- Holds a pen in a shirt pocket.
- Datum: the rear end of the pen's barrel, on the axis; distances run forward.
- Barrel: aluminium, 10.7 mm across at 0, swelling along a gentle arc to 12.5 mm at 44, where a turning seam must stay clear.
- Bore: 9.5 mm. Two slots through the upper wall, 1 mm wide and 5 mm long, centred 4.5 forward and 2.95 mm each side of the middle.
- Inside the bore, the room from 1.6 to 7.1 forward and more than 1.7 mm above the axis is free.
- Press on thin cloth: at least 1.5 N.
- Take a 1.5 mm hem, again and again, without a set; cloth must slide in and out without tearing.
- Sweat and washing; a bright finish.
- 100,000 a year.

Thin strip gives a spring and a shell in one piece, so I stamp the clip from 0.5 mm C45 in a progressive die, then plate it with chrome.

The leaf is 4.2 mm wide and about 31 mm long from root to foot: 0.88 N/mm. Its arch is formed 8° further than it sits, about 2.3 mm at the foot, which gives about 2 N. With 2 mm of lift the root sees about 670 MPa. Soft steel would stay bent, so the leaf is hardened and tempered to about 48 HRC. Steel this hard takes up hydrogen in the plating bath and can snap later under its own preload, so the clips go into an oven at about 200 °C within four hours of plating and stay there overnight.

At the root two wings stand on the barrel. Their tabs, 4.6 mm long, pass through the slots and are clinched 1.3 mm along the bore. They stay soft, or they would crack.

The tip curls under into a nearly closed loop, with a 28° ramp where cloth enters and 50° where it leaves, and no raw edge outside. It ends 1.6 mm short of the seam.

The model, in CadQuery:

```python
"""Clip. An arched leaf with a closed, rounded tip. Two wings stand on the barrel; their tabs pass through it and are clinched against its bore."""

from math import atan2, cos, radians, sin, sqrt, tan
import cadquery as cq

BODY_D = 12.5
UPPER_L = 44
TAIL_D = 10.7
EDGE = 0.1  # broken edge at each seam
UPPER_BORE = 9.5
CLIP_W, CLIP_TIP_W, CLIP_TIP_L = 4.2, 2.6, 5
CLIP_T = 0.5
ROOT_L, ROOT_SLOPE, ARCH_R, ARCH_ANGLE = 7.5, 5, 170, 7
ROOT_FLAT, TIP_FLAT = 5, 8  # straight strip at each end of the arch, which the die holds
RAMP_SLOPE, RAMP_L, TAIL_SLOPE, TAIL_L = 28, 2.2, 50, 2.4  # underside of the tip, where cloth goes in and comes out
TAB_X, TAB_W, TAB_L = -4.5, 4.6, 1.3  # middle, width and clinched length of each wing's tab
BEND_R = 1.5 * CLIP_T
FOLD_R = BEND_R + CLIP_T
ROOT_W = CLIP_W + 2 * FOLD_R
WING_Y = ROOT_W / 2 - CLIP_T


def arc_radius(length, d0, d1):
    """Radius of the arc that leaves a cylinder d0 tangentially and narrows to d1."""
    drop = (d0 - d1) / 2
    return (length**2 + drop**2) / (2 * drop)


UPPER_ARC = arc_radius(UPPER_L - EDGE, BODY_D, TAIL_D)


def barrel_z(x, y=0):
    """Height of the upper barrel's skin, x from its rear end."""
    r = BODY_D / 2 - UPPER_ARC + sqrt(UPPER_ARC**2 - (UPPER_L - EDGE + x) ** 2)
    return sqrt(r**2 - y**2)


CLIP_BENDS = [(ROOT_L + ROOT_FLAT, ARCH_R, ARCH_ANGLE), (TIP_FLAT, FOLD_R, 180 + ROOT_SLOPE - ARCH_ANGLE - RAMP_SLOPE),
              (RAMP_L, FOLD_R, RAMP_SLOPE + TAIL_SLOPE)]


def heading(angle):
    """Unit vector at an angle in degrees."""
    return cq.Vector(cos(radians(angle)), sin(radians(angle)))


def clip_line(inset=0):
    """The points of a layer of the strip, so far under its outer face: its ends, and the start, middle and end of each bend."""
    way = 180 - ROOT_SLOPE
    points = [heading(way + 90) * inset]
    for length, radius, angle in CLIP_BENDS:
        r = radius - inset
        start = points[-1] + heading(way) * length
        center = start + heading(way + 90) * r
        points += [start, center - heading(way + angle / 2 + 90) * r, center - heading(way + angle + 90) * r]
        way += angle
    points.append(points[-1] + heading(way) * TAIL_L)
    return [(p.x, p.y) for p in points]


OUTER, INNER = clip_line(), clip_line(CLIP_T)
FOOT_X = OUTER[7][0] + FOLD_R * sin(radians(RAMP_SLOPE))  # center of the last bend, which rests on the barrel
FOOT_Y = OUTER[7][1] + FOLD_R * cos(radians(RAMP_SLOPE))
ROOT_Z = barrel_z(FOOT_X) + FOLD_R - FOOT_Y
TIP_X = OUTER[4][0] + EDGE
ROOT_PLANE = cq.Plane(origin=(0, 0, ROOT_Z), xDir=(0, -1, 0),
                      normal=(-cos(radians(ROOT_SLOPE)), 0, sin(radians(ROOT_SLOPE))))
TAB_Z = sqrt((UPPER_BORE / 2) ** 2 - (ROOT_W / 2) ** 2)
TAB_FRONT, TAB_REAR = TAB_X - TAB_W / 2, TAB_X + TAB_W / 2
WING_FOOT = [(0, barrel_z(0, WING_Y)), (TAB_REAR, barrel_z(TAB_REAR, WING_Y)), (TAB_REAR, TAB_Z - CLIP_T / 2),
             (TAB_FRONT, TAB_Z - CLIP_T / 2), (TAB_FRONT, barrel_z(TAB_FRONT, WING_Y)),
             (-ROOT_L - 1, barrel_z(-ROOT_L - 1, WING_Y))]

# root: a channel whose wings are cut to the barrel
channel = (
    cq.Workplane(ROOT_PLANE)
    .moveTo(-ROOT_W / 2, -ROOT_Z)
    .lineTo(-ROOT_W / 2, -FOLD_R)
    .tangentArcPoint((-CLIP_W / 2, 0), relative=False)
    .lineTo(CLIP_W / 2, 0)
    .tangentArcPoint((ROOT_W / 2, -FOLD_R), relative=False)
    .lineTo(ROOT_W / 2, -ROOT_Z)
    .lineTo(WING_Y, -ROOT_Z)
    .lineTo(WING_Y, -FOLD_R)
    .tangentArcPoint((CLIP_W / 2, -CLIP_T), relative=False)
    .lineTo(-CLIP_W / 2, -CLIP_T)
    .tangentArcPoint((-WING_Y, -FOLD_R), relative=False)
    .lineTo(-WING_Y, -ROOT_Z)
    .close()
    .extrude(ROOT_L)
)
wing_side = (
    cq.Workplane("XZ")
    .polyline([(1, ROOT_Z + FOLD_R), (-ROOT_L - 1, ROOT_Z + FOLD_R), *WING_FOOT[::-1]])
    .close()
    .extrude(ROOT_W, both=True)
)
root = channel.intersect(wing_side)

# clinched ends of the tabs, against the bore
reach = atan2(TAB_Z, ROOT_W / 2) - 2 * TAB_L / UPPER_BORE
sector = (
    cq.Workplane("YZ", origin=(TAB_FRONT, 0, 0))
    .polyline([(WING_Y, WING_Y * tan(reach)), (UPPER_BORE * cos(reach), UPPER_BORE * sin(reach)), (WING_Y, ROOT_Z)])
    .close()
    .extrude(TAB_W)
)
clinch = (
    cq.Workplane("YZ", origin=(TAB_FRONT, 0, 0))
    .circle(UPPER_BORE / 2)
    .circle(UPPER_BORE / 2 - CLIP_T)
    .extrude(TAB_W)
    .intersect(sector)
)
root = root.union(clinch).union(clinch.mirror("XZ"))

# arched leaf, narrowing to the tip
leaf = (
    cq.Workplane("XZ", origin=(0, 0, ROOT_Z))
    .moveTo(*OUTER[0])
    .lineTo(*OUTER[1])
    .threePointArc(OUTER[2], OUTER[3])
    .lineTo(*OUTER[4])
    .lineTo(*INNER[4])
    .lineTo(*INNER[3])
    .threePointArc(INNER[2], INNER[1])
    .lineTo(*INNER[0])
    .close()
    .extrude(CLIP_W / 2, both=True)
)
outline = (
    cq.Workplane("XY")
    .moveTo(1, 0)
    .lineTo(1, CLIP_W / 2)
    .lineTo(TIP_X + CLIP_TIP_L, CLIP_W / 2)
    .tangentArcPoint((TIP_X, CLIP_TIP_W / 2), relative=False)
    .lineTo(TIP_X - 1, CLIP_TIP_W / 2)
    .lineTo(TIP_X - 1, 0)
    .mirrorX()
    .extrude(BODY_D)
)
leaf = leaf.intersect(outline)

# folded tip
tip = (
    cq.Workplane("XZ", origin=(0, 0, ROOT_Z))
    .moveTo(*OUTER[4])
    .threePointArc(OUTER[5], OUTER[6])
    .lineTo(*OUTER[7])
    .threePointArc(OUTER[8], OUTER[9])
    .lineTo(*OUTER[10])
    .lineTo(*INNER[10])
    .lineTo(*INNER[9])
    .threePointArc(INNER[8], INNER[7])
    .lineTo(*INNER[6])
    .threePointArc(INNER[5], INNER[4])
    .close()
    .extrude(CLIP_TIP_W / 2, both=True)
)

result = leaf.union(tip).union(root)
```
